One pinion turns a robot's forearm; 100 are needed a year. Distances run from the shoulder on the reducer's shaft.

- Shaft: 16 mm, 31 mm long, with a 5 mm key that stands 2 mm proud between 1 and 29 mm.
- Driven wheel: module 2, 44 teeth, 20°, 66 mm from the shaft's axis. Its 10 mm wide teeth begin at 26 mm.
- A second wheel, 92 mm across, turns on the driven wheel's axis between 10 and 20 mm and must not be touched.
- The housing leaves a 40 mm bore up to 8 mm, then a pocket 51 mm across that ends at 38 mm.
- Torque: 25 N m continuous, 45 N m peak, both ways, at up to 120 rpm.
- Backlash of the pair as cut: at most 0.15 mm. The wheel's teeth are thinned by 0.06 mm.
- Runs in grease.

Centres of 66 mm with a 44-tooth wheel of module 2 leave 22 teeth for the pinion. At the peak they carry 45 / 0.022 = 2,045 N. Over a 10 mm face that bends the root to about 2,045 / (10 x 2 x 0.33) = 310 MPa, reversing. I therefore take 16MnCr5, hobbed and case-hardened.

The teeth sit 26 mm out, so a hub reaches back to the shaft's shoulder and fixes the pinion's place. At 28 mm across it passes the second wheel with 66 - 46 - 14 = 6 mm to spare, and leaves 3.7 mm of metal over the keyway. It is also well below the 39 mm root circle, so the hob runs out freely.

The bore is ground 0.02 mm under the shaft and goes on warm. The torque reverses, and a loose seat would add play at the key. The teeth are thinned by 0.06 mm, which makes 0.12 mm for the pair.

CAD program (FreeCAD, mm):

```python
"""Roll pinion."""

import math
import FreeCAD as App
import Part
from FreeCAD import Vector


def polar(radius, angle):
    return radius * math.cos(math.radians(angle)), radius * math.sin(math.radians(angle))


KEYWAY = {5: (3, 2.3), 6: (3.5, 2.8), 8: (4, 3.3)}  # DIN 6885 depths in shaft and hub
LEAD = 0.5  # lead-in chamfer
PRESS = 0.02
PLANET_SHAFT = 16
PLANET_SHOULDER, PLANET_KEY = 4, 5  # a pinion stops on this shoulder
WRIST_MODULE = 2
WRIST_PINION_TEETH = 22
WRIST_FACE = 10
WRIST_BACKLASH = 0.06
MOTOR_PLATE_THICK = 12
ROLL_WHEEL_Z = 18
WRIST_PINION_HUB = 28


def key_slot(bore, key, z0, z1):
    """DIN 6885 keyway in a hub, on its +x side."""
    return Part.makeBox(bore / 2 + KEYWAY[key][1], key, z1 - z0, Vector(0, -key / 2, z0))


def flank(module, teeth, radius, backlash):
    """Half the angle that a 20 degree involute tooth takes at a radius."""
    base, involute = module * teeth / 2 * math.cos(math.radians(20)), lambda a: math.tan(a) - a
    return math.degrees((math.pi / 2 - backlash / module) / teeth + involute(math.radians(20)) - involute(math.acos(min(base / radius, 1))))


def tooth_gaps(module, teeth, backlash, z0, z1):
    """The room outside a spur gear's teeth; a tooth stands on +x."""
    root, tip, pitch = module * (teeth / 2 - 1.25), module * (teeth / 2 + 1.1), 360 / teeth
    start = max(root + 0.3 * module, module * teeth / 2 * math.cos(math.radians(20)))
    side = [(r, flank(module, teeth, r, backlash)) for r in (start + (tip - start) * k / 4 for k in range(5))]
    rising = [Vector(*polar(r, a), z0) for r, a in side]
    falling = [Vector(*polar(r, pitch - a), z0) for r, a in reversed(side)]
    heel = side[0][1] + math.degrees(0.1 * module / root)
    floor = [Vector(*polar(root, a), z0) for a in (pitch - heel, pitch / 2, heel)]
    rising_curve, falling_curve = Part.BSplineCurve(), Part.BSplineCurve()
    rising_curve.interpolate(rising)
    falling_curve.interpolate(falling)
    curves = [
        rising_curve,
        Part.LineSegment(rising[-1], falling[0]),
        falling_curve,
        Part.LineSegment(falling[-1], floor[0]),
        Part.Arc(*floor),
        Part.LineSegment(floor[-1], rising[0]),
    ]
    wire = Part.Wire([c.toShape() for c in curves])
    gap = Part.Face(wire).extrude(Vector(0, 0, z1 - z0))
    return [gap.rotated(Vector(0, 0, 0), Vector(0, 0, 1), k * pitch) for k in range(teeth)]


PINION_Z = PLANET_SHOULDER - MOTOR_PLATE_THICK

# The hub reaches back to the shoulder of its reducer's shaft
hub = ROLL_WHEEL_Z - PINION_Z
length = hub + WRIST_FACE
hub_radius = WRIST_PINION_HUB / 2
tip_radius = WRIST_MODULE * (WRIST_PINION_TEETH + 2) / 2
bore_radius = (PLANET_SHAFT - PRESS) / 2

# Half section as (radius, z), with a lead-in on every outer edge
profile = [
    (hub_radius - LEAD, 0),
    (hub_radius, LEAD),
    (hub_radius, hub),
    (tip_radius - LEAD, hub),
    (tip_radius, hub + LEAD),
    (tip_radius, length - LEAD),
    (tip_radius - LEAD, length),
    (bore_radius + LEAD, length),
    (bore_radius, length - LEAD),
    (bore_radius, LEAD),
    (bore_radius + LEAD, 0),
]
points = [Vector(r, 0, z) for r, z in profile]
section = Part.Face(Part.makePolygon(points + points[:1]))
# The seam of the turned blank lies in a tooth gap and in the keyway
section.rotate(Vector(0, 0, 0), Vector(0, 0, 1), 180 / WRIST_PINION_TEETH)
gear = section.revolve(Vector(0, 0, 0), Vector(0, 0, 1), 360)

gear = gear.cut(tooth_gaps(WRIST_MODULE, WRIST_PINION_TEETH, WRIST_BACKLASH, hub - 1, length + 1))
gear = gear.cut(key_slot(PLANET_SHAFT, PLANET_KEY, -1, length + 1))

result = gear
Part.show(result)
```
